The middle hatch of our carrier is a flat 3 mm steel sheet over an opening 386 mm wide. It needs ribs across it, so that it doesn't sag or drum. Two ribs per hatch make 80 a year.

Design for a person leaning on the hatch with 500 N at the middle of one rib. Take the hatch's underside as the datum: a battery's top lies 28 mm below it. The hatch drops into place from above, so the rib must pass the opening with room to spare. The hatch's upper face stays smooth, since payload frames lie just over it. Hatch and ribs are painted together and live outdoors.

A folded channel adds depth to the sheet without anything showing on top. It is 2 mm S355, the hatch's own kind of metal, so it can be spot welded on and coated with it.

The web lies against the hatch. It is 50 mm wide, of which 42 mm is flat between the bends, so the electrodes have room. The legs reach 18 mm down and leave 10 mm above the battery.

It is 370 mm long, which clears the opening by 8 mm at each end.

As a simple beam, 500 N over 386 mm gives 500 x 386 / 4 = 48 N m. The channel alone has a section modulus of about 340 mm³, so it bears 143 MPa, and the hatch sheet above it helps. That is well within S355's yield.

CAD program (CadQuery, mm):

```python
"""Stiffener."""

import cadquery as cq

SKIN = 2
STIFFENER_L, STIFFENER_W, STIFFENER_H = 370, 50, 18

inside = (
    cq.Workplane("XY", origin=(0, 0, -STIFFENER_H))
    .box(STIFFENER_W - 2 * SKIN, STIFFENER_L, STIFFENER_H - SKIN, centered=(True, True, False))
    .edges("|Y and >Z")
    .fillet(SKIN)
)

channel = (
    cq.Workplane("XY", origin=(0, 0, -STIFFENER_H))
    .box(STIFFENER_W, STIFFENER_L, STIFFENER_H, centered=(True, True, False))
    .edges("|Y and >Z")
    .fillet(2 * SKIN)
    .cut(inside)
)

result = channel
```
